Please design the panel that closes the connector box at the back of a welding robot and carries its three sockets. The box is open at the rear, 634 by 150 mm inside. Each end wall has two holes for M5 screws, 50 mm either side of mid-height and 16 mm in from the rim.

The sockets need these openings and M4 screw patterns:
- motors: 108 x 35, screws 130 x 32
- welding: 65 x 35, screws 83 x 32
- signals: 86 x 35, screws 103 x 32

Their flanges are 43 mm high and 10 mm longer than the screw pattern. Place them as you like, but the cables enter through a window 144 by 74 in the middle of the box's front wall. The panel needs its own M5 earth point. Heavy plugs get pulled about, and there is spatter and dripping water. We need 400 a year.

The panel spans 633 mm and takes the pull of heavy plugs, so a flat sheet would flex. I cut it from 3 mm mild steel by laser and fold a 24 mm flange on all four sides. The end flanges also carry the four M5 clinch nuts, 16 mm from the outer face, so the screws go in from outside the box.

At 633 x 149 mm it leaves 0.5 mm above and below. That gap and the open corners are closed with sealant. Lengthwise a panel of 634 mm would be as long as the opening, and four coats of some 0.08 mm, on its ends and on the box's end walls, would make it 0.3 mm too tight. So I make it 1 mm shorter than the opening. Of the 0.5 mm at each end the paint leaves some 0.3 mm, which the screws draw up.

In one row the socket flanges would take at least 346 mm. I put the motor socket 30 mm above the middle and the other two 30 mm below, which makes a block 235 mm wide near the cable window. Between the upper and lower openings 25 mm of sheet remains. The sockets' twelve M4 nuts and the earth nut are clinched too, so nobody has to hold a nut inside. The edges are brushed and the panel is powder coated. The threads are masked, and so is a circle of 15 mm round the earth nut's hole on the inner face, as the earth lug must bear on bare steel.

The model, in build123d:

```python
"""Connector panel. It lies on its outer face, z = 0, with its flanges toward +z, into the box; +y is up. A socket's "at" is across and down from the middle."""

import math
from collections import namedtuple
from build123d import *

SHEET = 3
PITCH = {3: 0.5, 4: 0.7, 5: 0.8, 6: 1, 8: 1.25, 10: 1.5, 12: 1.75, 16: 2, 20: 2.5}
TAP_DRILL = {3: 2.5, 4: 3.3, 5: 4.2, 6: 5, 8: 6.8, 10: 8.5, 12: 10.2, 16: 14}
CLINCH = {4: (5.4, 7.9), 5: (6.4, 8.7)}  # shank and body of a clinch nut
CUT = Mode.SUBTRACT
WAYS = {"+X": (1, 0, 0), "-X": (-1, 0, 0), "+Y": (0, 1, 0), "-Y": (0, -1, 0), "+Z": (0, 0, 1), "-Z": (0, 0, -1)}


def on(way, x=0, y=0, z=0):
    """The plane through a point that looks along an axis."""
    return Plane((x, y, z), x_dir=(0, 1, 0) if "X" in way else (1, 0, 0), z_dir=WAYS[way])


def grid(w, h, x=0, y=0):
    return [(x + i * w / 2, y + j * h / 2) for i, j in ((1, 1), (-1, 1), (-1, -1), (1, -1))]


def rect(x0, x1, y0, y1, r=0):
    return [(x0, y0, r), (x1, y0, r), (x1, y1, r), (x0, y1, r)]


XY = Plane.XY


def outline(corners, plane=XY):
    """A face through corners (u, v) or (u, v, radius)."""
    edges, ends = [], []
    for before, here, after in zip([corners[-1], *corners], corners, [*corners[1:], corners[0]]):
        a, p, b = (Vector(*q[:2]) for q in (before, here, after))
        r = here[2] if len(here) > 2 else 0
        if r:
            u, v = (a - p).normalized(), (b - p).normalized()
            half = math.acos(u.dot(v)) / 2
            ends.append((p + u * (r / math.tan(half)), p + v * (r / math.tan(half))))
            edges.append(Edge.make_three_point_arc(ends[-1][0], p + (u + v).normalized() * (r / math.sin(half) - r), ends[-1][1]))
        else:
            ends.append((p, p))
    edges += [Edge.make_line(a[1], b[0]) for a, b in zip(ends, [*ends[1:], ends[0]]) if (a[1] - b[0]).length > 1e-6]
    return plane * Face(Wire(edges))


def prism(plane, corners, z0, z1, draft=0, mode=Mode.ADD):
    """An outline extruded from z0 to z1; with draft it narrows toward z1."""
    extrude(outline(corners, plane.offset(z0)), abs(z1 - z0), dir=plane.z_dir * math.copysign(1, z1 - z0), mode=mode) if not draft else \
        loft([outline(corners, plane.offset(z0)), outline(inset(corners, abs(z1 - z0) * math.tan(math.radians(draft))), plane.offset(z1))], ruled=True, mode=mode)


def inset(corners, by):
    """The outline that lies a step inside another."""
    sense = math.copysign(1, sum(a[0] * b[1] - b[0] * a[1] for a, b in zip(corners, [*corners[1:], corners[0]])))
    out = []
    for before, here, after in zip([corners[-1], *corners], corners, [*corners[1:], corners[0]]):
        a, p, b = (Vector(*q[:2]) for q in (before, here, after))
        u, v = (p - a).normalized(), (b - p).normalized()
        n = (Vector(-u.Y, u.X) + Vector(-v.Y, v.X)) * (sense / (1 + u.dot(v)))
        r = here[2] if len(here) > 2 else 0
        out.append((p.X + n.X * by, p.Y + n.Y * by, r and r - by * sense * math.copysign(1, u.cross(v).Z)))
    return out


def spun(plane, profile, mode=Mode.ADD):
    """A profile of (diameter, z) or (diameter, z, radius), revolved about the plane's normal."""
    side = Plane(plane.origin, x_dir=plane.x_dir, z_dir=-plane.y_dir)
    revolve(outline([(p[0] / 2, *p[1:]) for p in profile], side), Axis(plane.origin, plane.z_dir), mode=mode)


Holes = namedtuple("Holes", "plane spots d depth thread through sink reamed above", defaults=[0, False, None, False, 0])


def clinched(plane, spots, size):
    """Holes in the sheet for clinch nuts, which sit at their far end."""
    return Holes(plane, spots, CLINCH[size][0], SHEET, through=True)


def core_size(holes):
    return TAP_DRILL[holes.d] if PITCH.get(holes.d) == holes.thread else holes.d - holes.thread


def drill(*sets):
    for h in sets:
        top = h.above + 0.01
        profile = [(h.sink[0], top), (h.sink[0], -h.sink[1]), (h.d, -h.sink[1])] if h.sink else [(h.d, top)]
        profile.append((h.d, -h.depth))
        if h.thread and not h.through:
            profile += [(core_size(h), -h.depth), (core_size(h), -h.depth - 2 * h.thread)]
        with BuildPart(mode=Mode.PRIVATE) as hole:
            spun(XY, [(0, top), *profile, (0, profile[-1][1])])
        add([h.plane.location * Pos(*spot) * hole.part for spot in h.spots], mode=CUT)


Tray = namedtuple("Tray", "length width high sides thick radius", defaults=[SHEET, SHEET])
CORNER_GAP = 0.5  # the boxes' corners and lids are shut with sealant, which isn't drawn


def flat_span(tray, axis):
    """Half the floor's flat part along X or Y."""
    half = (tray.length if axis == "X" else tray.width) / 2
    return half - tray.thick - tray.radius if "+" + axis in tray.sides else half


def folded(tray, *holes, windows=()):
    t, r = tray.thick, tray.radius
    with BuildPart() as p:
        prism(XY, rect(-flat_span(tray, "X"), flat_span(tray, "X"), -flat_span(tray, "Y"), flat_span(tray, "Y")), 0, t)
        for side in tray.sides:
            across = "Y" if "X" in side else "X"
            start, run = flat_span(tray, side[1]), flat_span(tray, across) - CORNER_GAP * ("+" + across in tray.sides)
            end = Plane((0, 0, 0), x_dir=WAYS[side], z_dir=Vector(WAYS[side]).cross(Vector(0, 0, 1)))
            prism(end, [(start, 0), (start + r + t, 0, r + t), (start + r + t, tray.high), (start + r, tray.high), (start + r, t, r), (start, t)], -run, run)
        for plane, window in windows:
            prism(plane, window, 0.1, -t - 0.1, mode=CUT)
        drill(*holes)
    return p.part


BOX = Tray(640, 156, 100, ["+X", "-X", "+Y", "-Y"])
PANEL = Tray(BOX.length - 2 * SHEET - 1, BOX.width - 2 * SHEET - 1, 24, BOX.sides)  # 0.5 of play on each side, as both pieces are painted
Socket = namedtuple("Socket", "at screws window")
MOTOR_SOCKET, WELD_SOCKET, SIGNAL_SOCKET = SOCKETS = Socket((0, -30), 130, 108), Socket((70, 30), 83, 65), Socket((-62, 30), 103, 86)
SOCKET_ROWS = 32
SOCKET_WIDE = 35
PANEL_FACE = on("-Z")
PANEL_WINDOWS = [(on("+Z", s.at[0], -s.at[1], SHEET), rect(-s.window / 2, s.window / 2, -SOCKET_WIDE / 2, SOCKET_WIDE / 2, 3)) for s in SOCKETS]
SOCKET_NUTS = clinched(PANEL_FACE, [spot for s in SOCKETS for spot in grid(s.screws, SOCKET_ROWS, *s.at)], 4)
PANEL_NUTS = [clinched(on(way, WAYS[way][0] * PANEL.length / 2, 0, 16), [(-50, 0), (50, 0)], 5) for way in ("+X", "-X")]
PANEL_EARTH_NUT = clinched(on("+Z", z=SHEET), [(-170, 20)], 5)
PANEL_HOLES = [SOCKET_NUTS, *PANEL_NUTS, PANEL_EARTH_NUT]

result = folded(PANEL, *PANEL_HOLES, windows=PANEL_WINDOWS)
```
